A ball screw is driven by a motor beside it through a toothed belt. One part must hold the motor, allow the belt to be tensioned and keep the screw's bearings in their block.

All positions are from the screw's axis, in the end face of the bearing block; mm.
- Bearing outer rings: 22 in diameter, 0.05 proud of the block. Peak thrust on them is 200 N.
- M3 threads in the block at ±13 across, ±8 up and down. M4 threads in the channel below at ±24.5, 33 down.
- Motor: 56.4 square, pilot 38.1, M4 threads on a 47.14 square. Its axis lies 61.6 to the left and 50 down, and needs at least 1 mm of adjustment either way along the line of shafts.
- Room: a pocket 48 wide with its ceiling 17 above the axis; deck plates from 4 below to 7 above, beyond 31.4 to either side; beyond 56, their underside is 12 below. The base's floor is 86 below.
- Yearly need: 600.

Three jobs lie in one plane, so one flat plate does them all: 3 mm steel, laser-cut, tumbled and zinc plated.

An 18 mm hole over the 22 mm rings leaves a 2 mm lip that clamps the outer rings and clears the turning inner ones. Four M3 screws hold it against the thrust, 200 / 4 = 50 N each. Two M4 holes tie the plate to the channel and take the motor's weight off the small screws.

The motor's pilot and its four screws sit in slots with 3 mm of travel. These run along the line between the shafts, 39° from the horizontal, so sliding the motor changes only the belt's tension. The pilot slot is 38.6 mm wide and guides the motor straight.

The outline follows the room. A neck 40 mm wide rises between the deck plates to 14 mm above the axis. The motor end stays 19 mm below the axis, under the deck, and its lower edge is 5 mm above the floor.

The model, in CadQuery:

```python
"""X motor plate. The screw's axis lies 30 above the origin; x runs to the right, y up and z out from the bearing block."""

import math
import cadquery as cq

CLEAR = {3: 3.4, 4: 4.5, 5: 5.5, 6: 6.6}
SCREW_HEIGHT = 30
RETAINER_SCREWS = [(y, z) for y in (-13, 13) for z in (-8, 8)]
PLATE_SCREWS = [(-24.5, -3), (24.5, -3)]
MOTOR_PLATE, TENSION = 3, 3
BELT_PITCH = 3
SCREW_TEETH = 20
MOTOR_TEETH = 30
BELT_TEETH = 78
MOTOR = dict(side=56.4, length=56, pitch=47.14, pilot=38.1, shaft=6.35, rotor=35, thread=4, tapped=8)  # NEMA 23
X_MOTOR_DROP = 50


def pitch_radius(teeth):
    return teeth * BELT_PITCH / (2 * math.pi)


def centre_distance(belt_teeth, motor_teeth):
    free = (belt_teeth - (motor_teeth + SCREW_TEETH) / 2) * BELT_PITCH
    return (free + math.sqrt(free**2 - 8 * (pitch_radius(motor_teeth) - pitch_radius(SCREW_TEETH)) ** 2)) / 4


CENTRES = centre_distance(BELT_TEETH, MOTOR_TEETH)
X_MOTOR_AT = (-math.sqrt(CENTRES**2 - X_MOTOR_DROP**2), SCREW_HEIGHT - X_MOTOR_DROP)


def drive_openings(plate, height, motor_at, motor):
    """The plate clamps the bearings' outer rings; the motor slides in slots to tension the belt."""
    angle = math.degrees(math.atan2(motor_at[1] - height, motor_at[0]))
    pilot, screw = motor["pilot"] + 0.5, CLEAR[motor["thread"]]
    return (
        plate.faces(">Z")
        .workplane(origin=(0, height, 0))
        .pushPoints([(0, 0)])
        .hole(2 * 9)
        .pushPoints(RETAINER_SCREWS)
        .hole(CLEAR[3])
        .center(motor_at[0], motor_at[1] - height)
        .slot2D(TENSION + pilot, pilot, angle)
        .cutThruAll()
        .rarray(motor["pitch"], motor["pitch"], 2, 2)
        .slot2D(TENSION + screw, screw, angle)
        .cutThruAll()
    )


y, z = round(X_MOTOR_AT[0]), X_MOTOR_AT[1]
plate = (
    cq.Workplane("XY")
    .polyline([(20, 44), (-20, 44), (-20, 30), (-38, z + 31), (y - 31, z + 31), (y - 31, z - 31), (y + 31, z - 31), (32, -10), (32, 14), (20, 26)])
    .close()
    .extrude(MOTOR_PLATE)
    .edges("|Z")
    .fillet(3)
)
plate = drive_openings(plate, SCREW_HEIGHT, X_MOTOR_AT, MOTOR)
plate = plate.faces(">Z").workplane(origin=(0, 0, 0)).pushPoints(PLATE_SCREWS).hole(CLEAR[4])

result = plate
```
